Three of these gears share the load in a servo gearbox, which makes 15,000 a year. Each meshes at 18 mm centre distance with an 18-tooth sun and a 72-tooth internal ring, module 0.8 and 20 degrees, and turns at 1,600 rpm on a drawn-cup needle bearing 14 mm outside and 15 long, between two washers 18 mm across whose faces stand 16 mm apart. At peak each mesh carries 486 N, in both directions, and the bearing 945 N; play at each pitch circle may reach 0.05 mm, of which the mating teeth already take 0.02, and the gear must slide endways into mesh in grease.

The centre distance and both mates fix 27 teeth. Contact stress against the sun is about 900 MPa at peak, so I use 16MnCr5, hobbed and case-hardened to 60 HRC. The case is only 0.16 deep, a fifth of the module, so that the small teeth keep a tough core.

The teeth are thinned by 0.02, which brings the mesh to 0.04 of play without honing the flanks.

At 15.8 wide, the gear has 0.2 end play between its washers, and the 15 mm cup sits below both faces. Those faces are ground, and the washers bear inside the 19.6 mm root circle. The bore is ground to 13.985, since a drawn cup takes its final size from its seat. That leaves 2.8 of wall under the roots.

Chamfers of 0.8 on both ends of the teeth help them find their mesh.

The model, in FreeCAD:

```python
"""Planet."""

import math

import FreeCAD as App
import Part
from FreeCAD import Vector

EDGE = 0.5
MODULE, PRESSURE_ANGLE = 0.8, 20
PLANET_TEETH = 27
BACKLASH = 0.02  # off each tooth: 8 arcmin at the output, 11 with the needles' play; the flanks run as cut and hardened, without honing
PLANET_W, CUP_D, TOOTH_LEAD = 15.8, 14, 0.8  # the teeth's ends are chamfered, so that they find their mesh
PLANET_BORE = CUP_D - 0.015  # N6: it sizes the drawn cup, and leaves the needles free on an m6 pin
PLANET_OD = MODULE * (PLANET_TEETH + 2)


def polar(r, degrees):
    return Vector(r * math.cos(math.radians(degrees)), r * math.sin(math.radians(degrees)), 0)


def half_section(profile):
    """The face that a turned shape is revolved from."""
    points = [Vector(d / 2, 0, z) for d, z in profile]
    return Part.Face(Part.makePolygon(points + points[:1]))


def flank(teeth, thickness, inner, outer):
    """Points (radius, half angle) up an involute flank."""
    pitch_r = MODULE * teeth / 2
    base_r = pitch_r * math.cos(math.radians(PRESSURE_ANGLE))
    involute = lambda r: math.degrees(math.tan(math.acos(min(base_r / r, 1))) - math.acos(min(base_r / r, 1)))
    start = max(inner, base_r)
    radii = [inner] * (inner < base_r) + [start + (outer - start) * share for share in (0, 0.12, 0.35, 0.65, 1)]
    return [(r, math.degrees(thickness / 2 / pitch_r) + involute(pitch_r) - involute(r)) for r in radii]


def toothed(teeth, side, first=0):
    """Outline of a wheel whose teeth have this flank; a tooth lies at the angle first."""
    edges = []
    for k in range(teeth):
        at = first + 360 / teeth * k
        for hand in (-1, 1):
            points = [polar(r, at + hand * half) for r, half in side]
            if len(points) > 5:
                edges.append(Part.LineSegment(*points[:2]).toShape())
            edges += [Part.Arc(*points[-5:-2]).toShape(), Part.Arc(*points[-3:]).toShape()]
        edges.append(Part.Arc(*[polar(side[-1][0], at + hand * side[-1][1]) for hand in (-1, 0, 1)]).toShape())
        edges.append(Part.Arc(*[polar(side[0][0], at + a) for a in (side[0][1], 180 / teeth, 360 / teeth - side[0][1])]).toShape())
    return Part.Face(Part.Wire(Part.sortEdges(edges)[0]))


def spur_gear(teeth):
    return toothed(teeth, flank(teeth, MODULE * math.pi / 2 - BACKLASH, MODULE * (teeth / 2 - 1.25), MODULE * (teeth / 2 + 1)))


def tooth_lead(outside, z, inward):
    """The chamfer on the end of a gear's teeth."""
    return half_section([(outside - 2 * TOOTH_LEAD, z), (outside + 2, z), (outside + 2, z + inward * (TOOTH_LEAD + 1))])


origin, axis = Vector(0, 0, 0), Vector(0, 0, 1)

planet = spur_gear(PLANET_TEETH).extrude(Vector(0, 0, PLANET_W))
for z, inward in ((0, 1), (PLANET_W, -1)):
    # half a turn puts the seam in a gap between two teeth
    lead = tooth_lead(PLANET_OD, z, inward).rotated(origin, axis, 180)
    planet = planet.cut(lead.revolve(origin, axis, 360))
    bore = half_section([(0, z), (PLANET_BORE + 2 * EDGE, z), (PLANET_BORE, z + inward * EDGE), (PLANET_BORE, PLANET_W / 2), (0, PLANET_W / 2)])
    planet = planet.cut(bore.revolve(origin, axis, 360))

result = planet
Part.show(result)
```
